A rack for 100 test tubes, 14 x 100 mm with round ends, has a floor with a seat for each tube and an upper disc, 3 mm thick with 14.5 mm holes, 72 mm above it. Design the disc between them, 37 mm below the upper one, that steers each tube to its own seat.

Tubes must lie under a nozzle's path. Seen from above, with the rack's axis at (0, 0), the nozzle swings on a 160 mm arm about (101, 122). At tube 1 it is 95 mm from the axis, at -23.2 degrees. As the rack turns clockwise, the arm turns clockwise too, 60 times slower, inward to 27 mm.

A hub of 18 mm passes through the middle. Three 7 mm pillars, joined by M4 studs, stand at 104 mm radius, at 60, 180 and 300 degrees. A fixed cover, 234 mm inside, surrounds it. Buffer drips in. 200 a year.

In the upper disc alone a tube can lean about 7 degrees. At the floor it would then be 9 mm off, more than half the way to the next seat. At this disc it is only 5 mm off, and its round end still finds the right hole.

The holes follow the nozzle's spiral at 16 mm pitch, which brings exactly 100 tubes in between 95 and 27 mm. The rows also come out about 16 mm apart. Each hole is 14.5 mm: half a millimetre of play, with about 1.5 mm of web to its neighbours.

Such webs suit laser cutting, which presses on nothing, and acrylic cuts cleanly and stands buffer. The sheet is 3 mm thick, as it only guides and carries no weight. The outside is 228 mm, 3 mm clear of the cover all round. The hub's hole is 18.2 mm, and three 4.5 mm holes take the pillars' studs, which clamp the disc between pillar ends.

The part in FreeCAD (millimetres):

```python
"""Middle disc."""

import FreeCAD as App
import Part
from FreeCAD import Vector
from math import acos, atan2, cos, degrees, dist, radians, sin

CLEAR = {2.5: 2.9, 3: 3.4, 4: 4.5, 5: 5.5, 6: 6.6, 8: 8.5, 10: 10.5}
RACK = (-62, 195)
POST = (39, 317)
PINION_TEETH = 20
IDLER_TEETH = 120
IDLER_PINION_TEETH = 18
SECTOR_TEETH = 180
IDLER_RATIO = IDLER_TEETH / PINION_TEETH
ARM_RATIO = IDLER_RATIO * SECTOR_TEETH / IDLER_PINION_TEETH
DISC_D, DISC_T = 228, 3
TUBE_HOLE = 14.5
TUBE_COUNT, TUBE_PITCH, FIRST_TUBE_R = 100, 16, 95
RACK_PILLAR_R = 104
RACK_HUB_D = 18
ARM_L = 160


def polar(radius, angle, about=(0, 0)):
    return (about[0] + radius * cos(radians(angle)), about[1] + radius * sin(radians(angle)))


def heading(a, b):
    return degrees(atan2(b[1] - a[1], b[0] - a[0]))


def ring(radius, count, first=0, about=(0, 0)):
    return [polar(radius, first + 360 * k / count, about) for k in range(count)]


def corner_angle(a, b, opposite):
    """The angle of a triangle between its sides a and b."""
    return degrees(acos((a * a + b * b - opposite * opposite) / (2 * a * b)))


ARM_ANGLE = heading(POST, RACK) + corner_angle(dist(POST, RACK), ARM_L, FIRST_TUBE_R)


def nozzle_at(turn):
    """Where the nozzle stands when the rack has turned clockwise by so many degrees from tube 1."""
    return polar(ARM_L, ARM_ANGLE - turn / ARM_RATIO, POST)


def under_nozzle(turn):
    """The point of the rack that is then under the nozzle."""
    return polar(dist(RACK, nozzle_at(turn)), heading(RACK, nozzle_at(turn)) + turn)


def tube_turns():
    """The rack's angle at each tube: they lie one pitch apart on the spiral that the nozzle draws."""
    turns = [0]
    while len(turns) < TUBE_COUNT:
        step = 10
        for _ in range(12):
            step *= TUBE_PITCH / dist(under_nozzle(turns[-1]), under_nozzle(turns[-1] + step))
        turns.append(turns[-1] + step)
    return turns


TUBE_TURNS = tube_turns()
TUBES = [under_nozzle(turn) for turn in TUBE_TURNS]
RACK_PILLARS = ring(RACK_PILLAR_R, 3, 60)


def rods(places, d, length):
    return [Part.makeCylinder(d / 2, length, Vector(x, y, 0)) for x, y in places]


tube_hole = TUBE_HOLE
centre_hole = RACK_HUB_D + 0.2

disc = Part.makeCylinder(DISC_D / 2, DISC_T)
holes = rods([(0, 0)], centre_hole, DISC_T)
holes += rods(TUBES, tube_hole, DISC_T)
holes += rods(RACK_PILLARS, CLEAR[4], DISC_T)

result = disc.cut(holes)
Part.show(result)
```
